- Gives a hand knob its thread on a welded steel hoist.
- Four sit on a square socket tube, 60 mm across with 4 mm walls, over 11 mm holes. There the knobs clamp a 50 mm mast inside, whose face is 5 mm below the tube's outside.
- The fifth sits on a 6 mm plate and only holds a knob.
- Knob: M10 stud, 22 mm long to its collar. The collar must not touch before the stud clamps.
- Tightened by hand, often; 500 a year.
- Goes through welding and coating with the tube.

A 4 mm wall would give an M10 thread under three turns, which soon strips in daily use. A boss 15 mm long gives ten.

The length has an upper limit as well. The stud reaches 5 mm into the tube before it meets the mast, so 5 + 15 = 20 mm of its 22 are used. The last 2 mm keep the collar off the boss.

I turn it from 22 mm S355 bar, which welds to the tube without trouble. The wall round the thread is 6 mm, enough to take a weld all round. The thread is tapped only after welding, because the heat would distort it. It is then plugged while the tube is coated, because paint on its flanks would jam the stud. The free end has a small chamfer for the hand and the coating.

The part in FreeCAD (millimetres):

```python
"""Knob boss."""

import FreeCAD as App
import Part
from FreeCAD import Vector

LEAD = 0.4  # chamfer on the free end's outer edge

BOSS_L = 15


def make_knob_boss(hole=10):
    profile = Part.makePolygon([
        Vector(hole / 2, 0, 0),
        Vector(11, 0, 0),
        Vector(11, 0, BOSS_L - LEAD),
        Vector(11 - LEAD, 0, BOSS_L),
        Vector(hole / 2, 0, BOSS_L),
        Vector(hole / 2, 0, 0),
    ])
    return Part.Face(profile).revolve(Vector(0, 0, 0), Vector(0, 0, 1), 360)


result = make_knob_boss()
Part.show(result)
```
